This part ties a moving saddle to its toothed drive belt in a dry, covered linear axis. We need 600 a year, three per machine.

Datum: x = 0 midway between the belt's two runs, y along the travel from the saddle's middle, z = 0 at the bed's back.

- Belt: HTD 3M, 15 mm wide, from z = 5.5 to 20.5. The tooth-root face of the driven run is at x = 9.17, with the teeth pointing toward x = 0. The return run mirrors it at x = -9.17 and must stay free.
- Saddle: underside at z = 22.5, with 3.4 mm holes at (2, ±9) and a 4.02 mm reamed hole at (2, 0). A 1.21 mm sheet that backs the belt lies under it.
- Bed: a trough with its floor at z = 3.5 and walls at x = ±13.5.

The belt pulls with 110 N continuously and 200 N at peak, in both directions. The saddle goes on last, so nobody can reach the block by hand then.

The belt must not slip, so its teeth sit in grooves instead of relying on friction. A 30 mm length holds nine grooves at 3 mm pitch, 1.8 mm wide and 1.3 mm deep. At 200 N, each tooth carries about 22 N.

The next tooth at each end is centred on y = ±15, so half of it, 0.9 mm, would land on a solid end and hold the belt off the grooves. The grooved face therefore has a step at both ends, 0.9 mm long and 1.3 mm deep, over the full height; that leaves 1.2 mm of metal beside the last groove, as between the others.

The block is milled from 6061 plate. It runs from x = -4 to 9.17, which leaves the return run free. A pressed 4 mm dowel at (2, 0) takes the pull, because the screws pass through clearance holes; 200 N shears it with only 16 MPa. Two M3 threads, 9 mm deep, clamp the block up to the saddle.

Its underside is at z = 4, only 0.5 mm above the trough's floor. Where the bed lies flat, the block stands on that floor during assembly, still upright, until the saddle finds the dowel and the screws lift it clear. On the upright beam, it rests on the belt's lower run.

The part in CadQuery (millimetres):

```python
"""Belt block."""

import cadquery as cq

THIN = 1.21
PITCH = {3: 0.5, 4: 0.7, 5: 0.8, 6: 1, 8: 1.25}
LEAD_IN = 0.3
DOWEL_D = 4
DOWEL_SUNK = 6.5
DOWEL_FIT = 0.02
TROUGH_T = 3.5
BLOCK_TOP = 22.5
BELT_PITCH = 3
PULLEY_D = 18.34
CLAMP_L, CLAMP_X, CLAMP_SCREW = 30, -4, (2, 9)
SIDES = (-1, 1)


def turned(profile):
    """A solid of revolution about z, from (radius, z) corners."""
    return cq.Workplane("XZ").polyline(profile).close().revolve(360, (0, 0), (0, 1))


def tapped(size, depth):
    """Blind threads, with the tap drill three pitches deeper."""
    core, floor = (size - PITCH[size]) / 2, -depth - 3 * PITCH[size]
    return turned([(0, 0), (size / 2, 0), (size / 2, -depth), (core, -depth), (core, floor), (0, floor - 0.6 * core)])


def reamed(d, depth):
    """Close holes with a lead-in; a blind one ends in the drill's point."""
    return turned([(0, 0), (d / 2 + LEAD_IN, 0), (d / 2, -LEAD_IN), (d / 2, -depth), (0, -depth - 0.3 * d)])


CLAMP_SCREWS, CLAMP_DOWEL = [(CLAMP_SCREW[0], s * CLAMP_SCREW[1]) for s in SIDES], (CLAMP_SCREW[0], 0)


def make_belt_block():
    """Its grooves take the belt's teeth. On a flat bed it stands in the trough until the saddle has found its dowel and the screws lift it. Origin: the brief's datum"""
    face, zs, count = PULLEY_D / 2, (TROUGH_T + 0.5, BLOCK_TOP - THIN), CLAMP_L // BELT_PITCH + 1
    height = zs[1] - zs[0]
    piece = cq.Workplane("XY", origin=(CLAMP_X, 0, zs[0])).box(
        face - CLAMP_X, CLAMP_L, height, centered=(False, True, False)
    )
    # the first and last lie half outside, as steps for the next teeth
    grooves = (
        cq.Workplane("XY", origin=(face, 0, zs[0]))
        .rarray(1, BELT_PITCH, 1, count)
        .rect(2 * 1.3, 2 * 0.9)
        .extrude(height)
    )
    piece = piece.cut(grooves)
    for x, y in CLAMP_SCREWS:
        piece = piece.cut(tapped(3, 9).translate((x, y, zs[1])))
    dowel_seat = reamed(DOWEL_D - DOWEL_FIT, DOWEL_SUNK + 1.5)
    return piece.cut(dowel_seat.translate((*CLAMP_DOWEL, zs[1])))


result = make_belt_block()
```
